Datum: the floor under the load axle, mast reached out. X forward, Z up (mm).
- One side of the carriage that carries a forklift's mast along its legs.
- Rollers stand on its outer face at X -25 and -740, Z 270, on stubs with 24.8 mm spigots; their middles are 24 off that face. Reached out, the front one pushes up with 27 kN and the rear one down with 9.5 kN.
- The mast hangs from a hanger 124 wide at X -105. Its shoulders rest at Z 970, on both sides of a tapered key, 60 wide and 15 deep. The mast has M16 threads at X -125, -85 and -45, Z 400 and 900, and M12 threads at X -85, Z 822 and 852.
- Mast and load: 16 kN down, and a couple of 14.5 kN at the two M16 rows.
- It travels back 560. Behind X -410 it must pass under Z 455, and end before X -810, where a scanner's lead crosses when the mast is in.
- The rollers run in the legs' channels, 170 high with flanges 18 thick, whose tips pass 5 off the outer face.
- Welded to the inner face are the carriage's floor, Z 145 to 165 and X -560 to -10, and its wall, X -293 to -278 and Z 165 to 970. A stay, a tube of 55, runs along the outer face from X -800, Z 400 up to X -14, Z 516, and is welded to it at both ends.
- The stay's guard needs an M12 thread at X 20, Z 520, and a switch on the inner face two M5 threads at X -738 and -692, Z 412.
- 400 a year.

An L-shaped plate joins the two jobs: an upright that holds the mast, and a long low arm back to the rear roller. Cut in one piece from 25 mm S355, it needs no weld to join them at the corner, where the arm bends hardest. The fillet weld of the carriage's wall does run past, 10 from that corner, but the stress there is low for a weld.

There the rear roller's 9.5 kN acts 437 away and gives 4.2 kN·m. The arm is 230 high, so it sees 19 N/mm². The thickness serves the stubs, whose rollers stand 24 off the face and try to twist the plate.

The arm is highest at Z 435, 20 under the body, and its tail ends at X -800. The upper edge takes the mast's weight, under the hanger's shoulders, before any screw is in. A notch in it, 0.5 wider than the key on each side and 1 deeper, only keeps the mast from sliding forward or back. The screw holes are 17.5 and 13.5 wide, so the mast can be set upright before it is tightened. The upright has a window of 125 x 178. The outline is laser-cut, and the holes are drilled in a jig.

The part in FreeCAD (millimetres):

```python
"""Carriage cheek."""

import math
import FreeCAD as App
import Part
from FreeCAD import Vector

SIDES = (-1, 1)
CLEARANCE = {3: 3.4, 4: 4.5, 5: 5.5, 6: 6.6, 8: 9, 10: 11, 12: 13.5, 16: 17.5}
CHANNEL_H = 170
CHANNEL_T = 18
ROLLER_D = 133.4
STUB_SPIGOT = 25
ROLLER_OFFSET = (CHANNEL_H - 2 * CHANNEL_T - ROLLER_D) / 2  # each roller lies against the flange that the load presses it on
RAIL_Z = 270
CHEEK_T, CHEEK_TOP, CHEEK_REAR, CHEEK_TAIL = 25, 970, -293, -800
FLOOR_Z = 145
FLOOR_REAR = -560
REACH_ROLLERS = [(-25, RAIL_Z - ROLLER_OFFSET), (-740, RAIL_Z + ROLLER_OFFSET)]
MAST_BOLT_X = (-125, -85, -45)
MAST_BOLT_Z = (400, 900)
MAST_BOLTS = [(x, z) for x in MAST_BOLT_X for z in MAST_BOLT_Z]
CHEEK_BOLTS = [(MAST_BOLT_X[1], z) for z in (852, 822)]
BOSS_AT = (20, 520)
POSITION_SWITCH = (62, 70, 42)
MAST_IN_AT = (-715, 412)
HANGER_X, HANGER_KEY, HANGER_KEY_H = -105, 60, 15


def rounded_run(corners):
    """Lines through corners (u, v), with a tangent arc at each corner (u, v, radius)."""
    spots, stops = [Vector(c[0], -CHEEK_T / 2, c[1]) for c in corners], []
    for k, corner in enumerate(corners):
        here = spots[k]
        if len(corner) == 2:
            stops.append([here])
            continue
        back, on = (spots[k - 1] - here).normalize(), (spots[(k + 1) % len(spots)] - here).normalize()
        half, radius = back.getAngle(on) / 2, corner[2]
        leg = radius / math.tan(half)
        stops.append([here + back * leg, here + (back + on).normalize() * (radius / math.sin(half) - radius), here + on * leg])
    edges = []
    for stop, after in zip(stops, stops[1:] + stops[:1]):
        if len(stop) == 3:
            edges.append(Part.Arc(*stop).toShape())
        edges.append(Part.LineSegment(stop[-1], after[0]).toShape())
    return Part.Wire(edges)


def outline(*corners):
    """The plate inside corners (u, v) or (u, v, radius)."""
    return Part.Face(rounded_run(corners)).extrude(Vector(0, CHEEK_T, 0))


def holes(d, points):
    return [Part.makeCylinder(d / 2, CHEEK_T, Vector(x, -CHEEK_T / 2, z), Vector(0, 1, 0)) for x, z in points]


def window(u0, u1, v0, v1, radius):
    return outline((u0, v0, radius), (u1, v0, radius), (u1, v1, radius), (u0, v1, radius))


def box_holes(size):
    """The four screws in the foot of a bought box, or two if it is narrow."""
    return [(i * (size[0] / 2 - 8), j * (size[1] / 2 - 10)) for i in SIDES for j in (SIDES if size[1] > 80 else (0,))]


def moved(points, by):
    return [(u + by[0], v + by[1]) for u, v in points]


def hanger_key(play, depth):
    """The hanger's tapered key, and the notch that it is lowered into."""
    half = HANGER_KEY / 2 + play
    return [(-half, 0), (depth / 2 - half, -depth), (half - depth / 2, -depth), (half, 0)]


cheek = outline((CHEEK_TAIL, 200, 25), (FLOOR_REAR - 20, FLOOR_Z - 10), (55, FLOOR_Z - 10, 30), (55, 555, 20), (0, 600, 40), (0, CHEEK_TOP, 10),
                *moved(hanger_key(0.5, HANGER_KEY_H + 1)[::-1], (HANGER_X, CHEEK_TOP)), (CHEEK_REAR - 10, CHEEK_TOP, 10),
                (CHEEK_REAR - 10, 365, 60), (-630, 365, 60), (-700, 435, 30), (CHEEK_TAIL, 425, 25))
cheek = cheek.cut([
    window(-268, -143, 690, 868, 25),
    *holes(STUB_SPIGOT, REACH_ROLLERS),
    *holes(CLEARANCE[16], MAST_BOLTS),
    *holes(CLEARANCE[12], CHEEK_BOLTS),
    *holes(12, [BOSS_AT]),
    *holes(5, moved(box_holes(POSITION_SWITCH), MAST_IN_AT)),
])

result = cheek
Part.show(result)
```
